Both sides of a robot's forearm are open for its wrist drive and wiring, and need covering. In this frame x runs along the forearm from the elbow axis, y outward from its middle, and z up.
- Seat: a flat face at y 39, between round ends of radius 52 about x 166 and radius 38.5 about x 310. The forearm is about 88 mm high at x 150 and 82 mm at x 310; its edges are rounded, so the seat is about 78 mm high.
- M3 threads at x 150, 211 and 272, each at z ±34, and at x 345, z 0.
- On the right side two belt pulleys, up to 26 mm across, turn at x 226 and 310 and reach y 52. Under the second a reducer flange, 60 mm across, reaches y 42.5.
- When the arm folds, the upper arm comes as near as y 54 at x 126; farther from the elbow it leaves more room.
- The left side has the same seat and threads, turned over about x.
- Oily dust, knocks, frequent removal. Build quantity: 120 a year.

The pulleys reach y 52, so I put the outside at y 56 and make the wall 2.2 mm, which leaves about 1.5 mm over them. Toward the elbow the outside draws in to y 52 at x 128, so it clears the folded upper arm.

The screw pattern is symmetrical about z 0, so one shape fits both sides when turned over. At 120 a year a curved shell of this size does not repay a mould, and vacuum forming could not give it screw posts. It is printed in PA12 powder and painted.

The outside continues the casting's curves. At the round rear end, where the machined field ends in a step, the rim stays 0.5 mm inside it so that paint does not jam it; elsewhere the rim is flush with the seat's edge. Seven hollow posts, 9 mm across, stand on the seat; the one at x 345 clears the reducer flange by 0.5 mm. Their screw heads sit 2 mm above it, so the screws press solid material and stay short. The shell also has a blind dimple near its rear end.

CAD program (CadQuery, mm):

```python
"""Forearm cover."""

import cadquery as cq

M3_CLEARANCE = 3.4  # ISO 273
FOREARM_L = 310
ROUND_45 = (27.8, 27.8)
FOREARM_ROWS = [
    (101, 45, -45, 45, ROUND_45, ROUND_45, 1), (128, 52, -44.5, 44.5, (26, 24), (26, 24), 0.5), (154, 56, -44, 44, (25, 20), (25, 20), 0.1),
    (180, 56, -43.5, 43.5, (24, 19), (24, 19), 0), (206, 56, -43, 43, (23, 18), (23, 18), 0), (232, 56, -42.5, 42.5, (22, 17), (22, 17), 0),
    (258, 56, -42, 42, (21, 16), (21, 16), 0), (284, 56, -41.5, 41.5, (21, 15), (21, 15), 0), (FOREARM_L, 56, -41, 41, (21, 15), (21, 15), 0)]
SIDE_Y = 39
SIDE_END_X, SIDE_END_R, COVER_WALL = 166, 52, 2.2
SIDE_SCREWS = [(x, z) for x in (150, 211, 272) for z in (-34, 34)] + [(FOREARM_L + 35, 0)]
COVER_DIMPLE = (166, 17)


def left(y):
    """A workplane that looks out of the forearm's left side, at height y."""
    return cq.Workplane(cq.Plane(origin=(0, y, 0), xDir=(1, 0, 0), normal=(0, 1, 0)))


def boss(d, y0, y1, points):
    """Cylinders from y0 to y1."""
    return left(y0).pushPoints(points).circle(d / 2).extrude(y1 - y0)


def creased_section(row, wall):
    """Eight arcs: two faces, two sides and four corner bands."""
    station, half, low, high, (low_y, low_z), (high_y, high_z), roundness = row
    half, low, high, less = half - wall, low + wall, high - wall, 0.6 * wall
    crown = 0.02 + 0.08 * roundness
    side = half - crown * (high - low - low_z - high_z + 2 * less)
    low_y, high_y = half - low_y + less, half - high_y + less
    right = [(low_y, low + 2 * crown * low_y), (side, low + low_z - less), (side, high - high_z + less), (high_y, high - 2 * crown * high_y)]
    corners = [cq.Vector(station, u, v) for u, v in right + [(-u, v) for u, v in right[::-1]]]
    arcs = []
    for k, (a, b) in enumerate(zip(corners, corners[1:] + corners[:1])):
        middle = (a + b) * 0.5 + (b - a).cross(cq.Vector(1, 0, 0)) * (crown if k % 2 else 0.1)
        arcs.append(cq.Edge.makeThreePointArc(a, middle, b))
    return cq.Wire.assembleEdges(arcs)


def lofted(rows, wall=0):
    """A link's body through its rows, or the room inside a wall, closed about the joint axis in its last row."""
    sections = [creased_section(row, wall) for row in rows]
    solid = cq.Solid.makeLoft(sections)
    end_x = rows[-1][0]
    upper = cq.Solid.makeBox(200, 200, 100, cq.Vector(end_x - 100, -100, 0))
    half = cq.Face.makeFromWires(sections[-1]).intersect(upper).Faces()[0]
    end = cq.Solid.revolve(half, 180.0, cq.Vector(end_x, 0, 0), cq.Vector(end_x, 1, 0))
    return cq.Workplane(obj=solid.fuse(end, tol=1e-3).clean())


def side_field(less, y0, y1):
    """The field of the forearm's side that a cover takes."""
    return (
        left(y0)
        .center(SIDE_END_X - SIDE_END_R + less + 200, 0)
        .slot2D(400, 2 * (SIDE_END_R - less))
        .extrude(y1 - y0)
    )


room = (
    lofted(FOREARM_ROWS, COVER_WALL)
    .intersect(side_field(0.5 + COVER_WALL, SIDE_Y - 1, 70))
    .cut(boss(9, SIDE_Y - 1, 70, SIDE_SCREWS))
    .cut(boss(10, SIDE_Y + 11, 70, [COVER_DIMPLE]))
)

cover = (
    lofted(FOREARM_ROWS)
    .intersect(side_field(0.5, SIDE_Y, 70))
    .cut(room)
    .cut(boss(6.4, SIDE_Y + 13, 70, [COVER_DIMPLE]))
    .cut(boss(6.4, SIDE_Y + 2, 70, SIDE_SCREWS))
    .cut(boss(M3_CLEARANCE, SIDE_Y, SIDE_Y + 2, SIDE_SCREWS))
)

result = cover
```
